An M12 bolt holds a punch in a press tool. Its washer must stand well above the floor that it clamps against, so that the long bolt can stretch; a spacer is needed between them.

- Distance from floor to washer: 120 mm. The washer also serves as an end stop, so this is fixed.
- Floor and washer both have 13 mm holes.
- The spacer stands in a 17.5 mm bore, and higher up passes through one of 20 mm.
- Clamping force about 42 kN, lasting; the punching force itself goes another way.
- Oil poured in from above must run down outside the spacer.
- The bolt is undone at each sharpening, and the spacer may come out with it.
- 1,500 a year.

The load is steady compression, so a plain tube is enough, and the wall follows from the two diameters round it. A 12.6 mm bore slips over the bolt. A 17 mm outside leaves 0.25 mm all round in the narrow bore, enough for oil to pass and for the tube to drop in by hand.

The ends are the tightest place. With a 0.3 mm chamfer outside and 13 mm holes opposite, the ring that bears is 16.4 mm by 13 mm, or 78 mm². At 42 kN that is about 535 MPa. Mild steel would yield and let the bolt go slack, so I use 42CrMo4 tube that is already quenched and tempered.

It needs no further heat treatment: cut, face to 120 mm and chamfer on the lathe. Both ends are alike, so it cannot go in the wrong way up.

The model, in OpenSCAD:

```openscad
// Bolt sleeve.

$fn = 96;

FLANGE_EDGE = 0.3;
SLEEVE_D = 17; // the bolt clamps through it, so that the blow passes the bolt by
SLEEVE_BORE = 12.6;
SLEEVE_L = 120;

// A ring with both of its outer rims chamfered by edge.
module make_ring(outer, bore, height, edge) {
    rotate_extrude()
        polygon([
            [bore / 2, 0],
            [outer / 2 - edge, 0],
            [outer / 2, edge],
            [outer / 2, height - edge],
            [outer / 2 - edge, height],
            [bore / 2, height]
        ]);
}

make_ring(SLEEVE_D, SLEEVE_BORE, SLEEVE_L, FLANGE_EDGE);
```
